- The front panel of the base of an indoor delivery robot, at shin height, where people and trolleys touch it.
- Datum: the centreline, the floor, and the body's front face.
- Side panels: 1.2 mm steel, outer faces 184 mm either side of the centreline. They end 45 mm behind the front face, and the joints must not show.
- Below: a base plate whose top is 120 mm above the floor. Two brackets join the panel's inside, 115 mm either side.
- Above: a horizontal sheet inside the panel, its top at 293 mm, flush with the panel's upper edge.
- Behind: a camera, 2.7 mm back from the front face, with eyes of 13, 5 and 13 mm at x = 39, −12 and −39 mm, 170 mm high.
- Wet mopping. 300 a year.

The panel has to turn two corners and meet the side panels invisibly. I fold it from one 1.2 mm DC01 sheet, laser cut, into a shallow U 368 mm wide and 173 mm high, which fills the height from 120 to 293 mm.

The corners have a 15 mm outer radius, so a shin meets no sharp corner. Each return runs 45 mm back. The bend uses 15 mm of that, so the butt weld lies 30 mm out on flat metal, where it can be ground flush without touching the curve. The same thickness as the side panels keeps that weld even.

Three holes serve the camera, at its own spacing: 15, 7 and 15 mm, each 2 mm larger than the eye behind it, for small errors in position. They are cut while the sheet is flat. Powder coating follows once the whole skirt is welded, so the joints and cut edges are covered against mop water.

The model, in OpenSCAD:

```openscad
// Skirt front.
//
// The origin lies on the floor and the centreline, 288 mm behind the body's front face;
// x runs to the robot's right, y forward and z up.

$fn = 96;
eps = 0.01;

SKIN = 1.2;  // sheet thickness; the corners are bent at an inside radius of FRONT_R - SKIN
SIDE = 184;
END = 288;
SKIRT_Z = 120;
FRONT_R = 15;
FRONT_RETURN = 45;
SLOT_Z0 = 293;
DEPTH_EYES = [[39, 15], [-12, 7], [-39, 15]];  // x and diameter
DEPTH_EYE_Z = 170;

// The area within the bent sheet's face, with front corners of radius r, from y0 forward.
module plan(r, y0) {
    x = SIDE - FRONT_R;
    y = END - FRONT_R;
    hull() {
        for (side = [-1, 1])
            translate([side * x, y]) circle(r);
        translate([-x - r, y0]) square([2 * (x + r), y - y0]);
    }
}

module folded() {
    difference() {
        plan(FRONT_R, END - FRONT_RETURN);
        plan(FRONT_R - SKIN, END - FRONT_RETURN - eps);
    }
}

difference() {
    translate([0, 0, SKIRT_Z])
        linear_extrude(SLOT_Z0 - SKIRT_Z) folded();
    for (eye = DEPTH_EYES)
        translate([eye[0], END + eps, DEPTH_EYE_Z])
            rotate([90, 0, 0]) cylinder(d = eye[1], h = SKIN + 2 * eps);
}
```
